A fitter tunes the end damping of an air cylinder by throttling escaping air. We need the throttle screw. All depths run from the top of the threaded retainer that holds it.

- The retainer has an M3x0.5 thread right through and is 4.4 mm long. The screw may be fitted from its underside before both go into the cover.
- Below it the cover has a smooth 4 mm bore from 6.5 to 10.8 mm. Air enters the side of this bore from 9.4 mm down.
- At 11.4 mm is the sharp edge of a 1.5 mm hole, 2.2 mm deep, through which the air leaves.
- Flow area must go from shut to at least 0.7 mm² in about three turns.
- No air may leak upward past an O-ring of 1 mm cord, and the setting must hold.
- At 15 bar the screw must not come out, however far it is opened.
- It is set from above with a hexagon key.
- Surroundings are damp; 10,000 a year.

The screw goes in from below, so its head can be wider than the M3 thread: 3.9 mm in the 4 mm bore. At 15 bar the air pushes it up with 1.5 x π/4 x 4² = 19 N, and the head stops under the retainer.

The cone tapers 1 in 4, from 1.9 to 1.1 mm over 3.2 mm. Three turns lift it 1.5 mm and open π/4 x (1.5² - 1.125²) = 0.77 mm².

The O-ring's groove is 1.3 mm wide with a 2.5 mm root, which gives 25% squeeze and enough friction to keep the setting. Groove width plus 1.5 mm of travel makes 2.8 mm. That just fits between the start of the smooth bore and the air inlet.

Stainless 303 turns cleanly and resists damp. The stem and head are turned in one chucking, and a 1.5 mm hexagon socket is broached 1.5 mm deep.

CAD program (build123d, mm):

```python
"""Needle. Screwed into its retainer from below, so that its head can't come out.

z runs down from the needle's top, drawn level with the retainer's top.
NEEDLE_SUNK and SEAT are depths from the cover's face, 3.4 mm above that.
"""

from math import radians, tan
from build123d import *

PLAY = 0.04  # widens the socket, so that the key slips in
GLAND_DEEP = 0.75
GLAND_W = 1.3
NEEDLE_SUNK = 3.4
RETAINER_L = 4.4
NEEDLE_M = 3
NEEDLE_ROOT = 2.3
FINE_RELIEF = 1.25
NEEDLE_BORE = 4
SEAT_D = 1.5
SEAT = 14.8
LIFT, MORE_LIFT = 0.5, 1  # the needle stands this far from its seat, and from its retainer
CONE_TIP, CONE_L = 1.1, 3.2  # taper 1 in 4, meets the seat at half its length
KEY_AF, KEY_DEEP, KEY_DRILLED = 1.5, 1.5, 2  # socket for an ISO 2936 key
NEEDLE_L = SEAT - NEEDLE_SUNK - LIFT + CONE_L / 2
HEAD_D, HEAD_Z, HEAD_END = NEEDLE_BORE - 0.1, RETAINER_L + MORE_LIFT, NEEDLE_L - CONE_L
HEAD_ROOT, HEAD_RING = NEEDLE_BORE - 2 * GLAND_DEEP, HEAD_END - 0.5 - GLAND_W


def turned(outline, mode=Mode.ADD, plane=Plane.XY):
    """Revolves an outline of (diameter, z) about the plane's normal."""
    with BuildSketch(Plane(plane.origin, plane.x_dir, -plane.y_dir), mode=Mode.PRIVATE) as half:
        Polygon(*[(d / 2, z) for d, z in outline], align=None)
    revolve(half.sketch, Axis(plane.origin, plane.z_dir), mode=mode)


def ring(inner, outer, z, length, mode=Mode.ADD):
    turned([(inner, z), (outer, z), (outer, z + length), (inner, z + length)], mode)


def groove(inner, outer, z, width):
    ring(inner, outer, z, width, Mode.SUBTRACT)


def solid(outline):
    """Closes an outline on the axis."""
    return [(0, outline[0][1]), *outline, (0, outline[-1][1])]


def drill_point(d, z):
    return [(d, z), (0, z + d / 2 / tan(radians(70)))]


def thread_end(d, root, start, relief, tip):
    """Outline of a male thread, from the relief at its shoulder to its chamfered tip."""
    flank = (d - root) / 2
    return [(root, start), (root, start + relief - flank), (d, start + relief), (d, tip - flank), (root, tip)]


def flipped(outline, z=0):
    """An outline that runs backward from z."""
    return [(d, z - along) for d, along in outline[::-1]]


STEM = flipped([(HEAD_D, 0), *thread_end(NEEDLE_M, NEEDLE_ROOT, 0, FINE_RELIEF, HEAD_Z)], HEAD_Z)
CONE = [(HEAD_D, HEAD_END), (2 * SEAT_D - CONE_TIP, HEAD_END), (CONE_TIP, NEEDLE_L)]

with BuildPart() as needle:
    turned(solid(STEM + CONE))
    groove(HEAD_ROOT, NEEDLE_BORE, HEAD_RING, GLAND_W)
    turned([(0, 0), (KEY_AF, 0), *drill_point(KEY_AF, KEY_DRILLED)], Mode.SUBTRACT)
    with BuildSketch():
        RegularPolygon((KEY_AF + PLAY) / 2, 6, major_radius=False)
    extrude(amount=KEY_DEEP, mode=Mode.SUBTRACT)

result = needle.part
```
